- Job: drives the toothed track on one side of a pool cleaning robot.
- Datum: middle of its steel hub, Z outward along the shaft.
- Hub: hexagon, 17 mm across flats, 10 mm long, to be held for good. A 12 mm washer bears on its outer face.
- Track: 7.2 mm tooth pitch on a cord 1.5 mm outside the pulley's rim; teeth 2 mm high and 3.2 mm wide at the root; band from Z −15.5 to +6.5; seven teeth engaged.
- A fixed shaft nose, 18 mm across, ends at Z −7.3; its bearing's 15 mm flange ends at Z −6.3.
- Torque 2.5 N m, 5 N m at peak, both ways, 75 rpm, under chlorinated water.
- 12,000 a year.

Twenty teeth at 7.2 mm put the cord on a radius of 22.9 mm and the rim on 21.4 mm. The peak pull is 5 N m / 22.9 mm = 218 N, about 31 N on each of seven teeth. Acetal carries that and slides well when wet.

It is injection-moulded over the hub. A hexagonal sleeve leaves 2.5 mm of plastic round the flats, and small lips over both end faces lock the hub lengthwise. The bore inside the lips is 15 mm, so the washer still clamps on steel.

A thin central web and six ribs on each side join sleeve and rim. This leaves the inner side hollow, so the rim reaches back over the shaft nose and the track pulls close to the bearing. The grooves are 2.2 mm deep, and widen toward the inner end so that the mould draws.

The model, in CadQuery:

```python
"""Drive pulley. It is moulded over its hub, and reaches back over the nose of the shaft housing."""

import math
import cadquery as cq

TRACK_BAND = 3
TOOTH_PITCH = 7.2
TOOTH_DEPTH = 2
PULLEY_TEETH = 20
PULLEY_R = PULLEY_TEETH * TOOTH_PITCH / math.tau - TRACK_BAND / 2
HUB_Z, HUB_FLATS, HUB_LENGTH = 177, 17, 10  # the steel hub in the drive pulley
TEETH_IN = 160
FLANGE_OUT = 187


def tan(degrees):
    return math.tan(math.radians(degrees))


def groove(r, start, end):
    """A groove for one of the track's teeth, opening toward the inner end."""
    root = r - TOOTH_DEPTH - 0.2
    length = start - end
    return (
        cq.Workplane("XY", origin=(0, 0, end))
        .polyline([(root, -1.2), (r + 1, -2.4), (r + 1, 2.4), (root, 1.2)])
        .close()
        .offset2D(length * tan(0.5), "intersection")
        .extrude(length, taper=0.5)
    )


def hexagon(flats, r):
    return cq.Sketch().regularPolygon(flats / math.sqrt(3), 6, angle=30).vertices().fillet(r)


def hub_form():
    return cq.Workplane("XY").placeSketch(hexagon(HUB_FLATS, 2)).extrude(HUB_LENGTH / 2, both=True)


low, high, lip, web = TEETH_IN - HUB_Z, FLANGE_OUT - HUB_Z, HUB_LENGTH / 2 + 1.2, 1.25

pulley = (
    cq.Workplane("XZ")
    .polyline([
        (9, web), (16.3, web), (16.5, high), (PULLEY_R, high),
        (PULLEY_R - 0.24, low), (16.5, low), (16.3, -web), (9, -web),
    ])
    .close()
    .revolve(360, (0, 0, 0), (0, 1, 0))
)

# the boss over the hub and its ribs, the same on both sides of the web
boss = cq.Workplane("XY").placeSketch(hexagon(HUB_FLATS + 5, 4)).extrude(lip, taper=1)
ribs = cq.Workplane("XY").polarArray(14, 0, 360, 6).rect(6, 1.8).extrude(lip - 1, taper=1)
side = boss.union(ribs)
pulley = pulley.union(side).union(side.mirror("XY"))

# the bore, drafted outward from the middle
bore_r, bore_z = HUB_FLATS / 2 - 1, lip + 1
mouth_r = bore_r + bore_z * tan(1)
bore = (
    cq.Workplane("XZ")
    .polyline([(0, -bore_z), (mouth_r, -bore_z), (bore_r, 0), (mouth_r, bore_z), (0, bore_z)])
    .close()
    .revolve(360, (0, 0, 0), (0, 1, 0))
)
pulley = pulley.cut(bore).cut(hub_form())

tooth_groove = groove(PULLEY_R, high, low)
for k in range(PULLEY_TEETH):
    pulley = pulley.cut(tooth_groove.rotate((0, 0, 0), (0, 0, 1), 360 * k / PULLEY_TEETH))

result = pulley
```
